- Carries one of the two guide rails along a 2,400 mm section of a robot track. This rail is aligned sideways by running the carriage along it; the opposite rail is the datum.
- Datum: middle of the section, rail centre line, top of the supporting tubes (z = 0).
- Below: two tubes, each 100 mm wide, meet under the rail's centre line. Their tops are as welded.
- Above: a rail 45 mm wide, with its sole at z = 15, level with the opposite rail.
- Rail screws: M12, through 14 mm holes in the rail, reaching 14 mm below the sole. They stand at x = 7.5 and every 105 mm back to -1,147.5, and at 97.5 and every 105 mm on to 1,147.5.
- Another seat follows at each end of the section, but at the two ends of the track an end block does.
- One guide block presses with 50 kN or lifts with 40 kN.
- Dry hall with cardboard dust; 240 a year.

This rail finds its place from the carriage, so its seat needs a true top and no shoulder. A plain flat bar of S235 does that and welds readily to the tubes.

The bar starts 20 mm high. It is sawn, welded and stress-relieved, then milled to 15 mm. The 5 mm of spare height absorbs the tubes' unevenness and the weld distortion, and the top is cut level with the opposite seat.

At 60 mm wide, it stands out 7.5 mm on each side of the rail. Sideways setting takes up 1 mm of that at most, since the 12 mm screws stand in 14 mm holes in the rail. It is 2,398 mm long, so neighbouring seats cannot touch before the sections do.

The 23 M12 holes are tapped through. If a single screw had to take the whole 40 kN lift, 14 mm of thread would see about 40,000 / (π × 12 × 14 × 0.75) = 101 MPa in shear, which S235 carries.

The part in OpenSCAD (millimetres):

```openscad
// Plain rail seat.

$fn = 96;

section_l = 2400;
rail_pitch = 105;
rail_end = 45;
rail_joint = rail_pitch / 2;  // from the middle of a section, so that a rail bridges each splice
seat_w = 60;
seat_t = 15;
seat_holes = [
    for (side = [[-1, 12], [1, 11]])
        for (k = [0 : side[1] - 1])
            rail_joint + side[0] * (rail_end + rail_pitch * k)
];
hole_d = 12;
eps = 0.1;

difference() {
    translate([-(section_l - 2) / 2, -seat_w / 2, 0])
        cube([section_l - 2, seat_w, seat_t]);
    for (x = seat_holes)
        translate([x, 0, -eps])
            cylinder(d = hole_d, h = seat_t + 2 * eps);
}
```
